Design the inner half of a drone's right aileron, which also takes the servo's pushrod. Yearly need is 40.

The datum is on the hinge line, in the plane where the pushrod's eye bears on this part. The half runs from 308 mm inboard to 15.5 mm outboard, where it is bonded end to end to the outer half with a 4 mm dowel, 9 mm behind the hinge line and 0.8 mm below it.

It turns on a 3.97 mm carbon rod. A fixed hinge bush, 4 mm wide, is centred on the joint between the halves; its holder reaches 4.8 mm behind the axis. The trailing edge lies 42 mm behind the hinge. The wing is about 12 mm thick at the hinge line.

The pushrod's M2 bolt sits 17 mm below the axis. Travel is ±20°. A stalled servo pushes with 65 N; air load on this half is about 8 N.

Low weight behind the hinge and a built-in horn call for a hollow part, so I print it in PA12 with 0.9 mm walls. Three inner webs, 1.5 mm thick, support the skins.

The nose is round about the hinge, so its gap to the wing stays constant through ±20°. Only the end walls bear on the rod, in reamed 4 mm bores; the inner webs are opened to 4.6 mm. The inboard wall is 5 mm thick. The outboard one is 8 mm, because the hinge slot removes 2.3 mm of it.

A 4.3 mm hole runs through all walls. It lets powder out and later takes the dowel.

The horn is 3 mm thick and widens to about 12 mm where it meets the surface. There 65 N on an 11 mm lever gives 10 MPa in the horn itself.

The 0.9 mm skin alone is too weak to carry the horn, which stands 7.5 mm from the outboard wall. The 715 N mm at its root pull and press with about 90 N, 8 mm apart; even if 20 mm of skin shares each force, it bends across that gap at roughly 120 MPa, and PA12 breaks at about 48 MPa. So the horn runs on through the hollow as a 3 mm web from skin to skin, with the same 4.6 mm and 4.3 mm holes as the other inner webs. Between those holes 4.6 mm of web is left; even if one of the 90 N forces passes wholly through there, it makes only 7 MPa.

The part in FreeCAD (millimetres):

```python
"""Right inner aileron."""

import math
import FreeCAD as App
import Part
from FreeCAD import Vector

GLUE = 0.15  # bond line on shells and frames
BOND = 2 * GLUE  # a printed bore is this much wider than what is bonded into it
PLY = 3  # frames, ribs and webs
CLEAR = {2: 2.2, 3: 3.4, 4: 4.5, 5: 5.5}  # screw holes
ROOT_X = 130
TIP_X = 1560
WING = [(ROOT_X, 436, 716, 260, 0.13), (TIP_X, 523, 674, 275, 0.125)]  # x, leading edge, trailing edge, chord line, thickness ratio
WING_CAMBER = 0.03
TRAILING = 1.3
RIBS = [680, 909, 1236, 1400]  # inboard faces
AILERON_FROM = 914
AILERON_CHORD, AILERON_HORN_X = 42, 1222
HINGE_ROD, HINGE_BUSH, HINGE_PLAY, DOWEL = 4, (5.5, 4), 0.3, (4, 14)
AILERON_ENDS = (5, 8)
ARM = 17
ARM_THICK = 3
X = Vector(1, 0, 0)
Y = Vector(0, 1, 0)
Z = Vector(0, 0, 1)


def steps(a, b, count):
    return [a + (b - a) * k / count for k in range(count + 1)]


def rod(d, xs, y=0.0, z=0.0):
    """A round piece along x."""
    return Part.makeCylinder(d / 2, xs[1] - xs[0], Vector(xs[0], y, z), X)


def line(a, b):
    return Part.LineSegment(a, b).toShape()


def panel(rows, x):
    """Leading edge, trailing edge, chord line and thickness ratio of a straight-tapered panel at x."""
    a, b = rows
    f = (x - a[0]) / (b[0] - a[0])
    le, te, z = (a[i] + f * (b[i] - a[i]) for i in (1, 2, 3))
    return le, te, z, ((1 - f) * a[4] * (a[2] - a[1]) + f * b[4] * (b[2] - b[1])) / (te - le)


def skin_z(rows, x, y, side):
    """The height of a panel's upper (1) or lower (-1) surface, or of its mean line (0)."""
    le, te, z, ratio = panel(rows, x)
    u = (y - le) / (te - le)
    s = math.sqrt(u)
    half = 5 * ratio * (te - le) * (0.2969 * s - 0.126 * u - 0.3516 * u ** 2 + 0.2843 * u ** 3 - 0.1036 * u ** 4) + u * s * TRAILING / 2
    return z + 4 * WING_CAMBER * (te - le) * u * (1 - u) + side * half


def hinge_place(rows, chord, xs, x):
    """On a control surface's hinge line at x: x outboard along it, y aft, z up."""
    a, b = (Vector(s, y, skin_z(rows, s, y, 0)) for s in xs for y in [panel(rows, s)[1] - chord])
    along = (b - a).normalize()
    up = along.cross(Y).normalize()
    return App.Placement(a + (b - a) * ((x - a.x) / (b.x - a.x)), App.Rotation(along, up.cross(along), up, "XZY"))


def along_hinge(place, x):
    """How far along that hinge line the station x lies."""
    return (x - place.Base.x) / place.Rotation.multVec(X).x


AILERON_AT = hinge_place(WING, AILERON_CHORD, (AILERON_FROM, TIP_X), AILERON_HORN_X)
AILERON_SPAN = [along_hinge(AILERON_AT, x) for x in (AILERON_FROM, RIBS[2] + PLY / 2)]  # inner end, middle hinge


def surface(rows, hinge, chord, span, closed):
    """A hollow control surface about its hinge line. closed: the thickness of its inner and outer end wall."""
    def section(s, wall=0.0):
        p = hinge.multVec(Vector(s, 0, 0))
        r = (skin_z(rows, p.x, p.y, 1) - skin_z(rows, p.x, p.y, -1)) / 2 * hinge.Rotation.multVec(Z).z
        middle = Vector(s, 0, 0)
        way = Vector(0, chord, panel(rows, p.x)[2] - p.z).normalize()
        up, slope = X.cross(way), (r - 0.8) / chord
        length = (r - wall - 0.5) / slope if wall else chord
        top, bottom = (middle + (up * (side * math.sqrt(1 - slope ** 2)) + way * slope) * (r - wall) for side in (1, -1))
        a, b = (middle + way * length + up * (side * (0.5 if wall else 0.8)) for side in (1, -1))
        nose = Part.Arc(top, middle - way * (r - wall), bottom).toShape()
        return Part.Wire([nose, line(bottom, b), line(b, a), line(a, top)])

    webs = steps(span[0] + closed[0] - 0.75, span[1] - closed[1] + 0.75, 4)
    hollows = [Part.makeLoft([section(s, 0.9) for s in (a + 0.75, b - 0.75)], True, True) for a, b in zip(webs, webs[1:])]

    outline = [(-2.5, 1 - ARM), (2, -1.5 - ARM), (17, -2.4), (17, -1), (3.5, -1)]
    points = [Vector(-ARM_THICK, y, z) for y, z in outline]
    horn = Part.Face(Part.makePolygon(points + points[:1])).extrude(Vector(ARM_THICK, 0, 0))
    horn = horn.fuse(rod(6, (-ARM_THICK, 0), 0, -ARM)).removeSplitter()
    horn = horn.cut(rod(CLEAR[2], (-ARM_THICK - 1, 1), 0, -ARM))
    web = Part.makeLoft([section(s, 0.5) for s in (-ARM_THICK, 0)], True, True)
    hollows[-1] = hollows[-1].cut(web)  # the horn runs on as a web, 0.4 into the skin all round

    body = Part.makeLoft([section(s) for s in span], True, True)
    body = body.fuse(horn).removeSplitter()
    body = body.cut(rod(HINGE_ROD, (span[0] - 1, span[1] + 1)))
    body = body.cut(rod(HINGE_ROD + 0.6, (span[0] + closed[0] + 1, span[1] - closed[1] - 1)))  # the inner webs don't touch the rod
    body = body.cut(rod(DOWEL[0] + BOND, (span[0] - 1, span[1] + 1), 9, -0.8))  # lets the powder out, and takes the dowel
    for hollow in hollows:
        for piece in hollow.Solids:
            body = body.cut(piece)
    return body


def aileron_half(span, closed):
    gap = HINGE_BUSH[1] + 2 * HINGE_PLAY
    notch = Part.makeBox(gap, 15.8, 20, Vector(AILERON_SPAN[1] - gap / 2, -10, -10))
    return surface(WING, AILERON_AT, AILERON_CHORD, span, closed).cut(notch)


INNER_AILERON = (AILERON_SPAN[0], AILERON_SPAN[1] - 0.05), AILERON_ENDS  # span and end walls


def make_left_inner_aileron():
    return aileron_half(*INNER_AILERON)


part = make_left_inner_aileron()

result = part.mirror(Vector(0, 0, 0), X)
Part.show(result)
```
